Two jaws pinch plastic sprues of 1 to 9 mm in a robot gripper, so 4,000 are made a year. Take the pivot, a greased 3 mm pin in a 5.8 mm slot, as datum, with the gripper's centre line 10 mm inboard. A brass piston, 10 mm across and centred 19.7 mm behind the pivot, pushes the tail outward with up to 63 N; its flat face stands 2.4 mm inboard when open and travels up to 5.45 mm. Between pivot and piston, the frame's floor lies 0.7 mm outboard and ends 8 mm short of the pivot; its web stands 3.7 mm inboard, its nose 10.4 mm ahead. A 4 mm opening spring, 27.9 mm long when open, crosses the centre line 5.9 mm ahead. The sprue pushes back with 45 N at 25 mm ahead. The tips must open to 16 mm or more between the pair, with at least 22 mm of gripping face. Plastic dust is present.

Sprues wear the gripping face and the piston rubs the tail, so the jaw is 42CrMo4, laser-cut from plate, milled, hardened, ground and plated. It is symmetrical through its 5.68 mm thickness: one part, turned over, serves both sides.

Opening 13.5° gives 18 mm at the tips. At 13.5° of closing, the toothed faces stand parallel, 1 mm apart. Crossed 90° grooves, 0.4 mm deep, leave diamond points that bite.

The tail steps over the frame's floor with 0.3 mm to spare and ends in a 6 mm radius cam that rocks on the piston within 1.2 mm of its centre. Bending there is about 53 MPa: 63 N × 6.3 mm on 5.7 × 2.8 mm.

The spring sits in a 4.3 mm pocket, 5.7 deep, tilted 10° to share out the misalignment as the jaw turns. The price is side walls of only 0.7 mm.

CAD program (build123d, mm):

```python
"""Jaw, from its pivot: x toward the tip, y away from the other jaw, z from the middle of its thickness.

Places in the frame (the block) run from its rear face, 33 mm behind the pivot, and from the gripper's centre line.
The tail lies in a window in the frame's side; the piston's bore opens in the window's floor.
"""

from math import cos, radians, sin, sqrt, tan
from build123d import *

BLOCK_W = 27
WINDOW_DEPTH = 2.8  # from the frame's side face to the window's floor
SLOT_H = 5.8
PIVOT_X = 33
PIVOT_Y = 10
SPRING_LEAD_IN = 0.25  # at the mouth of the spring's pocket
RIDGE_W = 1.2  # the frame's wall between the two jaws' pistons; both rest on it when the jaws are open
PISTON_L = 7
SIDE_PLAY = 0.12  # 0.08 after plating and anodising
JAW_T = SLOT_H - SIDE_PLAY
JAW_CHAMFER = 0.2
JAW_BORE_D = 3.05  # runs on the 3 mm pin
OPEN_ANGLE = 13.5
TAIL_X = -21
TAIL_GAP = 0.3  # over the window's floor when open
HOOK_X = 15.8  # along the block, when open: the front flank of the cam meets the tail here
NECK_RAMP_X = (27, 31)  # along the block, when open: here the tail widens into the slot
BACK_Y = 7
SHOULDER_X = -2.2
SHOULDER_R = 6
TIP_X = 36.3
TIP_CORNER = (35.4, -5.7)
TIP_FLAT_Y = -7.1
TIP_BLEND_R = 2
TEETH_Y = -9.5
ROOT_X = 10.8
THROAT_Y = -3
RELIEF_R = 2.2
CAM_X = -18.9  # the cam rocks on the piston's flat face, within 1.2 of its middle
CAM_R = 6  # line contact across the jaw: 215 MPa at 8 bar
CAM_END_ANGLE = 15  # the cam's arc ends this far ahead of its crown
CAM_CORNER_R = 0.5
TOOTH_PITCH = 1.35
TOOTH_DEPTH = 0.4
TOOTH_ANGLE = 45
ROW_CHAMFER = 0.5  # at both ends of the toothed face
POCKET_X = 5.5  # seat of the jaw spring
POCKET_D = 4.3
POCKET_DEPTH = 5.7
POCKET_TILT = 10  # in line with the spring when the jaw is a quarter shut
WINDOW_FLOOR_Y = BLOCK_W / 2 - WINDOW_DEPTH
PISTON_Y = RIDGE_W / 2
CAM_REST_Y = PISTON_Y + PISTON_L + CAM_R - PIVOT_Y  # the cam's centre from the pivot, across the block, when open
CAM_CENTRE = Vector(CAM_X, (CAM_REST_Y - CAM_X * sin(radians(OPEN_ANGLE))) / cos(radians(OPEN_ANGLE)))
POCKET_WAY = Vector(0, 1).rotate(Axis.Z, -POCKET_TILT)
ROOT_Y = TEETH_Y + ROW_CHAMFER
GROOVE_RUN = JAW_T / 2 / tan(radians(TOOTH_ANGLE))
GROOVE_COUNT = round((TIP_X - ROOT_X + 2 * GROOVE_RUN) / TOOTH_PITCH)
FIRST_GROOVE_X = (ROOT_X + TIP_X - (GROOVE_COUNT - 1) * TOOTH_PITCH) / 2


def when_open(x, y):
    """The point of the jaw that lies at this place of the block while the jaw is open."""
    return Vector(x - PIVOT_X, y - PIVOT_Y).rotate(Axis.Z, -OPEN_ANGLE)


def jaw_outline():
    """The jaw seen along its pivot."""
    # The cam reaches into the bore, from the tail's end to a little past its crown
    crown = CAM_CENTRE - Vector(0, CAM_R)
    cam_start = Vector(TAIL_X, CAM_CENTRE.Y - sqrt(CAM_R**2 - (CAM_X - TAIL_X) ** 2))
    cam_end = CAM_CENTRE - Vector(0, CAM_R).rotate(Axis.Z, CAM_END_ANGLE)
    # When the jaw is open, its tail lies along the window's floor and its neck along the web; the throat does so when it is shut
    tail_y, neck_y = WINDOW_FLOOR_Y + TAIL_GAP, PIVOT_Y + THROAT_Y
    hook = when_open(HOOK_X, tail_y)
    step, neck = when_open(NECK_RAMP_X[0], tail_y), when_open(NECK_RAMP_X[1], neck_y)
    heel = Vector(THROAT_Y * tan(radians(OPEN_ANGLE / 2)), THROAT_Y)
    with BuildSketch() as outline:
        with BuildLine():
            Polyline(TIP_CORNER, (SHOULDER_X, BACK_Y), (TAIL_X, BACK_Y), cam_start)
            ThreePointArc(cam_start, crown, cam_end)
            Polyline(cam_end, hook, step, neck, heel, (ROOT_X, THROAT_Y), (ROOT_X, ROOT_Y))
            Polyline((ROOT_X, ROOT_Y), (ROOT_X + ROW_CHAMFER, TEETH_Y), (TIP_X - ROW_CHAMFER, TEETH_Y), (TIP_X, ROOT_Y), (TIP_X, TIP_FLAT_Y), TIP_CORNER)
        make_face()
        rounds = [((SHOULDER_X, BACK_Y), SHOULDER_R), (cam_start, CAM_CORNER_R), (cam_end, CAM_CORNER_R), (hook, RELIEF_R),
                  (step, RELIEF_R), (neck, -THROAT_Y), (heel, -THROAT_Y), ((ROOT_X, THROAT_Y), RELIEF_R), ((TIP_X, TIP_FLAT_Y), TIP_BLEND_R)]
        for corner, radius in rounds:
            fillet(outline.vertices().sort_by_distance(corner)[0], radius)
    return outline.sketch


with BuildPart() as jaw:
    extrude(jaw_outline(), amount=JAW_T / 2, both=True)
    Hole(JAW_BORE_D / 2)
    chamfer(jaw.edges().group_by(Axis.Z)[0] + jaw.edges().group_by(Axis.Z)[-1], JAW_CHAMFER)

    # Spring pocket
    with Locations(Plane((POCKET_X, THROAT_Y, 0), z_dir=-POCKET_WAY)):
        Hole(POCKET_D / 2, POCKET_DEPTH)
    chamfer(jaw.edges(Select.LAST).filter_by(GeomType.ELLIPSE), SPRING_LEAD_IN)

    # Diamond teeth: two crossed rows of 90 degree grooves
    for hand in (1, -1):
        way = Vector(cos(radians(TOOTH_ANGLE)), 0, hand * sin(radians(TOOTH_ANGLE)))
        planes = [Plane((FIRST_GROOVE_X + k * TOOTH_PITCH, TEETH_Y, 0), (0, 1, 0), way) for k in range(GROOVE_COUNT)]
        with BuildSketch(*planes):
            Polygon((TOOTH_DEPTH, 0), (0, TOOTH_DEPTH), (0, -TOOTH_DEPTH), align=None)
        extrude(amount=JAW_T, both=True, mode=Mode.SUBTRACT)

result = jaw.part
```
